Design the piece that carries a satellite receiver on top of a thin mast.

- Mast: a plain carbon rod, 4 mm across, with a square-cut upper end. Take that end as the datum.
- Receiver: 33 g, with a flat round underside 54 mm across, held by double-sided foam tape.
- The receiver's 3 mm lead enters its underside 23 mm from the mast's axis, and must stay free.
- The receiver has to sit square to the mast.
- Load: the receiver at three times its weight in a hard landing, about 1 N, plus handling when the mast is folded.
- Outdoors on an aircraft, so light.
- 1,500 a year.

The tape needs a flat face and the rod needs a socket, so the piece is a disc on a short sleeve, moulded in one in glass-filled nylon.

The disc is 34 mm across. That gives the tape about 900 mm² and ends 4.5 mm short of the lead. It is 2.2 mm thick and closed in the middle: the rod's end stops against its underside, which sets the height, and the tape gets an unbroken face.

The sleeve runs 9 mm down the rod, more than two diameters, to keep the disc square. Its bore is 4.06 mm, which leaves a thin film for adhesive. Outside it tapers from 7.8 to 7.2 mm, so it leaves the mould easily, and a 1 mm radius joins it to the disc where a knock on the receiver would bend it most.

The model, in CadQuery:

```python
"""Mast seat."""

import cadquery as cq

mast_d = 4
seat_disc_r = 17

seat = (
    cq.Workplane("XZ")
    .polyline([
        (mast_d / 2 + 0.03, -9),
        (3.6, -9),
        (3.9, 0),
        (seat_disc_r, 0),
        (seat_disc_r - 0.1, 2.2),
        (0, 2.2),
        (0, 0),
        (mast_d / 2 + 0.03, 0),
    ])
    .close()
    .revolve(360, (0, 0), (0, 1))
    # root of the socket, where it meets the disc
    .edges(cq.selectors.RadiusNthSelector(2))
    .fillet(1)
)

result = seat
```
